- The clear PVC lid of a spin coater can be swung right back over the rear of the cabinet. Two of these parts stop it there, so that a hand on the lid does not wrench the hinges off the wall.
- Datum: the hinge pin's axis, horizontal, 10 mm behind the rear wall's outer face.
- Lid: its flat outer face lies 22 mm from the pin's axis. At the stop, 210° from shut, it slopes down to the rear at 30°. It must not be scratched.
- Wall: 1.5 mm steel with an 8 mm hole, backed by a 4 mm bar with a 6.6 mm hole, both centred 61.4 mm below the pin. The inside can be reached with a hex key.
- Load: 60 N pushed at 338 mm from the pin, 20 N m in all, taken by one part.
- Room: 150 mm behind the wall.
- Solvent vapour, 15 to 35 °C.
- Quantity: 200 a year.

A stop close to the pin would turn 20 N m into a large force, so this one reaches well out from the wall. It is a 20 mm acetal rod, turned, 68 mm long. Acetal bears the vapour and is kind to a PVC face.

The last 13 mm form a cone whose side slopes at 30°, as the lid does. The lid therefore lies along a 15 mm line and not on an edge. That line is 65 to 80 mm from the pin, measured along the lid, so the force is at most 20,300 / 65 = 312 N.

Its downward part, 270 N at 55 mm from the wall, bends the foot with 14.9 N m. On 20 mm diameter that gives about 19 MPa, roughly a third of what acetal bears.

The same moment pulls the fixing screw. The foot bears on the wall with its lower half, on average some 6 mm below the screw, so the pull is about 14.9 / 0.006 = 2.5 kN. The screw fills 19.5 mm of the foot's 22 mm deep M6 thread, which spreads that through the plastic: about 7 MPa in shear, which acetal bears easily.

CAD program (CadQuery, mm):

```python
"""Lid rest. The lid's top lies on its cone when swung right back, 65 to 80 from the pin, so that a hand on the lid does not lever the rear wall.
The origin is the middle of the foot, where it meets the wall; z points away from the wall, to the rear."""

import math
import cadquery as cq

G18_D = 9.73
G18_PITCH = 0.907
PITCH = {3: 0.5, 4: 0.7, 5: 0.8, 6: 1, G18_D: G18_PITCH, 36: 1.5}
TAP_DRILL = {d: round(d - pitch, 1) for d, pitch in PITCH.items()}
EDGE = 0.3
LID_STOP = 210
REST_D = 20
REST_L = 68
REST_NOSE = 13
REST_THREAD = (6, 22)
REST_SLANT = math.radians(LID_STOP - 180)


def blind_thread(d, deep):
    """Diameter of the tap drill, diameter and depth of the thread, and depth drilled."""
    return TAP_DRILL[d], d, deep, deep + math.ceil(3 * PITCH[d])


REST_OUTSIDE = [
    (REST_D / 2 - EDGE, 0),
    (REST_D / 2, EDGE),
    (REST_D / 2, REST_L - REST_NOSE),
    (REST_D / 2 - REST_NOSE * math.tan(REST_SLANT), REST_L),
]

rest = (
    cq.Workplane("XZ")
    .polyline([(0, 0), *REST_OUTSIDE, (0, REST_L)])
    .close()
    .revolve(360, (0, 0), (0, 1))
    .faces("<Z")
    .workplane(origin=(0, 0, 0))
    .cboreHole(*blind_thread(*REST_THREAD))
)

result = rest
```
